- Closes the service opening at the end of a robot's domed wrist.
- Datum: the opening's axis and the flat end face round it.
- Opening: 52 mm across. The end face reaches out to 66 mm, where the dome begins.
- Three M2.5 threads, 6.5 mm deep, evenly spaced on a 59 mm circle.
- Motor leads pass behind it; the first 2 mm inside the opening are free.
- The wrist turns close to cables, which mustn't catch on it.
- It comes off for service. Indoors, IP40, no load.
- 150 a year.

Cables brush past, so the lid has to carry on the line of the dome. It is 66 mm across like the end face, 1.5 mm thick at the rim, and rises by two slopes to 5 mm in the middle.

Underneath, a ring of 50.5 mm reaches 2 mm into the opening. It drops in with 0.75 mm to spare all round, and makes a stepped path against dust. The screws centre the lid, to within 0.2 mm in their 2.9 mm holes. Inside the ring the lid is hollowed by 2 mm, which leaves a 3 mm top.

The screw circle lies midway between opening and rim, so there is just room for M2.5 heads in 5.2 mm recesses. The heads bear on 1.5 mm of nylon and end 4 mm above the face. That is lower than the lid's middle, but up to 2 mm proud of the slope round them, so it has to be tried whether a cable catches there.

The lid is round and could be turned, but the recesses would be a second job. Sintered nylon gives everything at once.

The part in build123d (millimetres):

```python
"""Wrist lid."""

import math
from build123d import *

CLEAR = {2: 2.4, 2.5: 2.9, 3: 3.4, 4: 4.5, 5: 5.5, 6: 6.6, 8: 9}
GEAR_SCREWS = 8
WRIST_END_R = 33
WRIST_WAY = 52
WRIST_LID_PCD = 59
ADD = Mode.ADD
CUT = Mode.SUBTRACT
PLANES, WAYS = {"x": Plane.YZ, "y": Plane.XZ, "z": Plane.XY}, {"x": Vector(1, 0, 0), "y": Vector(0, 1, 0), "z": Vector(0, 0, 1)}


def polar(r, degrees, about=(0, 0)):
    return about[0] + r * math.cos(math.radians(degrees)), about[1] + r * math.sin(math.radians(degrees))


def ring(pcd, count=GEAR_SCREWS, about=(0, 0), start=None):
    """A bolt circle; by default its holes straddle the axes."""
    return [polar(pcd / 2, (180 / count if start is None else start) + 360 * k / count, about) for k in range(count)]


def disc(d, at=(0, 0)):
    return Face(Wire.make_circle(d / 2, Plane((*at, 0))))


def level(axis, at):
    """The sketch plane across an axis. Its coordinates are (y, z) across x, (x, z) across y and (x, y) across z."""
    return PLANES[axis].offset(-at if axis == "y" else at)


def slab(axis, faces, a, b, mode=ADD, taper=0):
    """Extrudes sketches along an axis from a to b."""
    way = WAYS[axis] * math.copysign(1, b - a)
    laid = [level(axis, a) * face for face in (faces if isinstance(faces, list) else [faces])]
    return extrude([face if face.normal_at().dot(way) > 0 else -face for face in laid], abs(b - a), way, taper=taper, mode=mode)


def rod(axis, d, a, b, at=((0, 0),), mode=ADD):
    slab(axis, [disc(d, place) for place in at], a, b, mode)


def holes(axis, d, a, b, at=((0, 0),)):
    rod(axis, d, a, b, at, CUT)


def turned(axis, profile, at=(0, 0), mode=ADD):
    """Revolves a profile of (diameter, place along the axis) about an axis through "at"."""
    base = level(axis, 0)
    centre = base.from_local_coords(at)
    section = Face(Wire.make_polygon([centre + base.x_dir * (d / 2) + WAYS[axis] * w for d, w in profile]))
    revolve(section, Axis(centre, WAYS[axis]), mode=mode)


with BuildPart() as lid:
    turned("z", [(0, 5), (2 * WRIST_END_R - 24, 5), (2 * WRIST_END_R - 8, 3.5), (2 * WRIST_END_R, 1.5), (2 * WRIST_END_R, 0),
                 (WRIST_WAY - 1.5, 0), (WRIST_WAY - 1.5, -2), (WRIST_WAY - 6, -2), (WRIST_WAY - 6, 2), (0, 2)])
    holes("z", CLEAR[2.5], 0, 5, ring(WRIST_LID_PCD, 3, start=-90))
    holes("z", 5.2, 1.5, 5, ring(WRIST_LID_PCD, 3, start=-90))

result = lid.part
```
